Background: this part joins the gear end of a robot actuator to its motor end and holds the gear's fixed ring against 80 N m. Yearly need: 500.

Datum: its joint face with the gear sleeve, z = 0, rearwards positive. On the axis, x points to the far side and y up; angles run from x to y.

- Gear sleeve: 72 mm H6 bore, 3.5 mm deep, then 69.4 mm. Seven M3 screws pass through on a 78 mm circle, every 30° from 255°; 3 mm pin at 30°.
- Fixed gear ring: 60.6 mm across, rear face at z = 1.5, sixteen M2.5 threads on 56 mm.
- Steady bearing: 66.68 mm outside, z = -15.7 to -9.35, free to float axially.
- A fixed toothed ring, 65.5 mm across, lies from z = -9 to -0.5.
- Rotor shaft: seal 35 x 4 mm; locating bearing 32 x 4 mm with its front at z = 7.6.
- Motor sleeve: 68 mm bore from z = 9, held by three M2 screws on 78 mm at 186°, 306° and 66°.
- Winding end: 47 to 60 mm across, reaching forward to z = 8.
- Housing: a skin of 84 mm bore, which lies on the rims of gear sleeve, this part and motor sleeve.
- The upper near quarter stays open to view.

Gear ring, steady bearing, seal and shaft bearing must share one axis. Both outer pilots and all four seats are therefore turned in one chucking from 7075; the recess, opening and holes are milled afterwards.

The gear ring sits 1.5 mm deep in its 60.6 mm pilot against a 5 mm web. Sixteen counterbored holes let its screws enter from the motor side. At 2.2 kN each they hold 35.2 kN x 0.10 x 28 mm = 99 N m on sealant.

Behind the web, a recess between 38 and 65.6 mm takes the winding end with 1.5 mm to spare. The shaft bearing sits between a rear lip and a snap ring.

The steady bearing slides in a thin apron with 0.03 mm of play, so it centres without taking thrust. The viewing cut leaves about 255° of the apron, more than half a circle, so the bearing stays held sideways. A 63.4 mm core leaves metal round the gear's screws.

CAD program (CadQuery, mm):

```python
"""Gear carrier."""

import math
import cadquery as cq

SLIP = 0.03
FREE = 0.2
LEAD = 0.5
BREAK = 0.3
PILOT_FIT = 0.01
CLEARANCE = {2: 2.4, 2.5: 2.9, 3: 3.4, 5: 5.5}
COUNTERBORE = {2: (4.3, 2), 2.5: (5, 2.7), 3: (6, 3.2)}
DOWEL = 3
DOWEL_DEPTH = 4.2


def polar(radius, angle):
    return radius * math.cos(math.radians(angle)), radius * math.sin(math.radians(angle))


def circle_of(diameter, count, start=0, step=None):
    return [polar(diameter / 2, start + k * (step or 360 / count)) for k in range(count)]


FRONT_BEARING = (25, 32, 4)
SHAFT_SEAL = (28, 35, 4)
STEADY_BEARING = (52.39, 66.68, 6.35)
SNAP_RING = (30, 33, 1.2)  # SB 32, without lugs, which would strike the shaft's sleeve
WIDTH = 90
PLATE = 19
BAND = 8
CUP_AT = 47.5
TEETH_FROM = 25.5
SPLINE_AT = CUP_AT + TEETH_FROM
SPLINE_D = 60.6
SPLINE = 7.5
SPLINE_SCREWS = circle_of(56, 16)
CUT_TOP = -10
CUT_SIDE = -1
HOUSING_AT = PLATE + BAND
COVE = 5
HOUSING_BORE = 84
RIM_D = HOUSING_BORE - FREE / 2  # the lands of sleeves and carrier, on which the skin lies
SHELL_D = 68
CORE_CORNER = 3.3
GEAR_SLEEVE = 52
LINER_D = 69.4
STEP_D = 72
STEP = 3
TIE_CIRCLE = 78
TIE_SCREWS = circle_of(TIE_CIRCLE, 7, 255, 30)
SPRING_PIN = [polar(TIE_CIRCLE / 2, 30)]
CARRIER_AT = HOUSING_AT + GEAR_SLEEVE
CARRIER_FRONT, CARRIER_RIM, CARRIER_SPIGOT, CARRIER_WEB, CARRIER_LENGTH = -14, 9, 3, 6.5, 12.5
APRON_D, APRON_GROOVE, APRON_GROOVE_D = LINER_D - FREE, 1, 68.2  # the apron is the thin step in which the steady bearing floats
APRON_BORE, APRON_SEAT_END, APRON_BACK = 66, -8.5, 8  # its bore behind that bearing's seat, and the x at which it ends above the axis
CORE_D = 63.4  # what the cutaway leaves round the gear
CROWN, CROWN_BACK, CROWN_FROM = 37.4, 6, 3.5  # carrier and motor sleeve stand clear of the skin at the top: above this y, before this x, from this z on
CARRIER_RECESS_D, CARRIER_BOSS_D, CARRIER_LIP_D, CLIP_GROOVE = 65.6, 38, 30.5, 1.3
SPLINE_SEAT = SPLINE_AT + SPLINE - CARRIER_AT
CLIP_AT = SPLINE_SEAT + SHAFT_SEAL[2] + 0.8
FRONT_SEAT = CLIP_AT + CLIP_GROOVE
FACE_SCREWS = circle_of(TIE_CIRCLE, 3, 186)  # they hold the motor sleeve to the carrier
CARRIER_OUTSIDE = [(APRON_D, CARRIER_FRONT, BREAK), (APRON_D, -STEP), (STEP_D - PILOT_FIT, -STEP, LEAD), (STEP_D - PILOT_FIT, 0), (RIM_D, 0, BREAK), (RIM_D, CARRIER_RIM, BREAK),
                   (SHELL_D - PILOT_FIT, CARRIER_RIM), (SHELL_D - PILOT_FIT, CARRIER_RIM + CARRIER_SPIGOT, BREAK), (CARRIER_BOSS_D, CARRIER_RIM + CARRIER_SPIGOT),
                   (CARRIER_BOSS_D, CARRIER_LENGTH)]
CARRIER_INSIDE = [(STEADY_BEARING[1] + SLIP, CARRIER_FRONT, BREAK), (STEADY_BEARING[1] + SLIP, APRON_SEAT_END), (APRON_BORE, APRON_SEAT_END + LEAD),
                  (APRON_BORE, 0), (SPLINE_D, 0, BREAK), (SPLINE_D, SPLINE_SEAT), (SHAFT_SEAL[1], SPLINE_SEAT, LEAD), (SHAFT_SEAL[1], SPLINE_SEAT + SHAFT_SEAL[2]),
                  (FRONT_BEARING[1], SPLINE_SEAT + SHAFT_SEAL[2], BREAK), (FRONT_BEARING[1], FRONT_SEAT + FRONT_BEARING[2]), (CARRIER_LIP_D, FRONT_SEAT + FRONT_BEARING[2]),
                  (CARRIER_LIP_D, CARRIER_LENGTH)]


def half_section(outside, inside):
    """The section of a turned piece, with its chamfers, ready to revolve about z."""
    corners = [*outside, *reversed(inside)]
    spots = [cq.Vector(c[0] / 2, c[1], 0) for c in corners]
    points = []
    for k, corner in enumerate(corners):
        spot = spots[k]
        if len(corner) == 3:
            for neighbour in (spots[k - 1], spots[(k + 1) % len(spots)]):
                points.append(spot + (neighbour - spot).normalized() * corner[2])
        else:
            points.append(spot)
    return cq.Workplane("XZ").polyline([(p.x, p.y) for p in points]).close()


def band(bore, outside, start, end):
    return cq.Workplane("XY", origin=(0, 0, start)).circle(outside / 2).circle(bore / 2).extrude(end - start)


def upper_quarter(back, length):
    """What is taken off the carrier, from its front on."""
    return cq.Workplane("XY", origin=(-WIDTH / 2 - COVE, CUT_SIDE, CARRIER_FRONT)).box(
        WIDTH / 2 + back + COVE, WIDTH / 2 + COVE, length, centered=False
    )


def carrier_notch():
    """The upper quarter, without the core round the gear."""
    length = -2 * CARRIER_FRONT
    core = cq.Workplane("XY", origin=(0, 0, CARRIER_FRONT)).circle(CORE_D / 2).extrude(length)
    return upper_quarter(CUT_TOP, length).cut(core).edges("|Z").fillet(CORE_CORNER)


def crown_relief():
    """What is taken off the top of the carrier, under the skin."""
    return (
        cq.Workplane("XY", origin=(CROWN_BACK - WIDTH / 3, CROWN, CROWN_FROM))
        .box(WIDTH / 3, 2 * COVE, CARRIER_RIM, centered=False)
        .edges("|Z")
        .fillet(CORE_CORNER)
    )


def at_height(z):
    return cq.Workplane("XY", origin=(0, 0, z))


carrier = (
    half_section(CARRIER_OUTSIDE, CARRIER_INSIDE)
    .revolve(360, (0, 0, 0), (0, 1, 0))
    .cut(band(CARRIER_BOSS_D, CARRIER_RECESS_D, CARRIER_WEB, CARRIER_LENGTH))
    .cut(band(APRON_GROOVE_D, STEP_D, -STEP - APRON_GROOVE, -STEP))
    .cut(band(CARRIER_LIP_D, SNAP_RING[1], CLIP_AT, FRONT_SEAT))
    .cut(carrier_notch())
    .cut(upper_quarter(APRON_BACK, -CARRIER_FRONT - STEP - APRON_GROOVE))
    .cut(crown_relief())
)

# holes from the rear
carrier = (
    carrier.copyWorkplane(at_height(CARRIER_WEB))
    .pushPoints(SPLINE_SCREWS)
    .cboreHole(CLEARANCE[2.5], *COUNTERBORE[2.5], depth=CARRIER_WEB - SPLINE_SEAT)
    .copyWorkplane(at_height(CARRIER_RIM))
    .pushPoints(TIE_SCREWS)
    .hole(CLEARANCE[3], CARRIER_RIM)
)

# holes from the front
face_bore, face_bore_depth = COUNTERBORE[2]
carrier = (
    carrier.cut(at_height(0).pushPoints(FACE_SCREWS).circle(CLEARANCE[2] / 2).extrude(CARRIER_RIM))
    .cut(at_height(0).pushPoints(FACE_SCREWS).circle(face_bore / 2).extrude(face_bore_depth))
    .cut(at_height(0).pushPoints(SPRING_PIN).circle(DOWEL / 2).extrude(DOWEL_DEPTH))
)

result = carrier
```
